In a cable stripper, a sheet guard slides up and down between two frame legs. Something fixed must stop the guard from tilting rearward. Here y counts rearward from the roller shaft's axis, and heights from the frame's sole.

- It mounts on the right leg's outer face. The leg is 5 mm thick and ends at y = 25.
- The leg has two M6 threads at y = 17.5, heights 80 and 104. Screw tips must not reach its inner face, where a carrier slides.
- The guard's back runs at y = 24.8, its edge 0.8 mm inside the leg's inner face. Its lower edge travels between heights 65 and 91.
- A bearing flange lies on the same outer face. Its rear flank runs straight from y = 15, height 69, to y = -1, height 89.
- A lug behind y = 20 reaches up to height 66.5. A plate slides at y = 29.
- The load is light: a push by hand. 4,000 a year.

The part has to reach round the leg's rear edge and stand behind the guard, which is the shape of an angle. Stock 6063 angle, 20 × 15 × 1.5 mm, is sawn, drilled and powder coated.

The 20 mm flange lies on the leg's outer face. The 15 mm lip passes behind the leg's edge and overlaps the guard by 7.7 mm, with 0.2 mm of play. Its back lies at y = 26.5, 2.5 mm short of the sliding plate.

It runs from height 111 down to 68. With the guard fully raised, 20 mm of it is still backed, and the lug below is cleared by 1.5 mm. A square lower end would run into the bearing flange, so the saw cuts it at 33°, which leaves about 1 mm there.

The two 6.6 mm holes take M6 × 6 screws. Through 1.5 mm of angle they reach 4.5 mm into the 5 mm leg and stay clear of the carrier.

The model, in build123d:

```python
"""Keeper. Origin: the top of the angle's outer corner. The mitre clears the flange unit."""

from build123d import *

M4 = 4
M5 = 5
M6 = 6
CLEAR = {M4: 4.5, M5: 5.2, M6: 6.6}  # clearance hole for each thread; this part uses M6
FRAME_REAR = 25
KEEPER_W, KEEPER_T, KEEPER_TOP = 20, 1.5, 111
KEEPER_LIP, KEEPER_L, KEEPER_MITRE = 15, 43, 33
KEEPER_Y, KEEPER_SCREWS, KEEPER_REAR = 17.5, (104, 80), FRAME_REAR + KEEPER_T

with BuildPart() as keeper:
    with BuildSketch():
        Rectangle(KEEPER_T, KEEPER_W, align=Align.MAX)
        Rectangle(KEEPER_LIP, KEEPER_T, align=Align.MAX)
    extrude(amount=-KEEPER_L)
    split(bisect_by=Plane.XY.offset(-KEEPER_L).rotated((-KEEPER_MITRE, 0, 0)))
    with Locations(*[Plane.YZ * Pos(KEEPER_Y - KEEPER_REAR, h - KEEPER_TOP) for h in KEEPER_SCREWS]):
        Hole(CLEAR[M6] / 2, KEEPER_T)

result = keeper.part
```
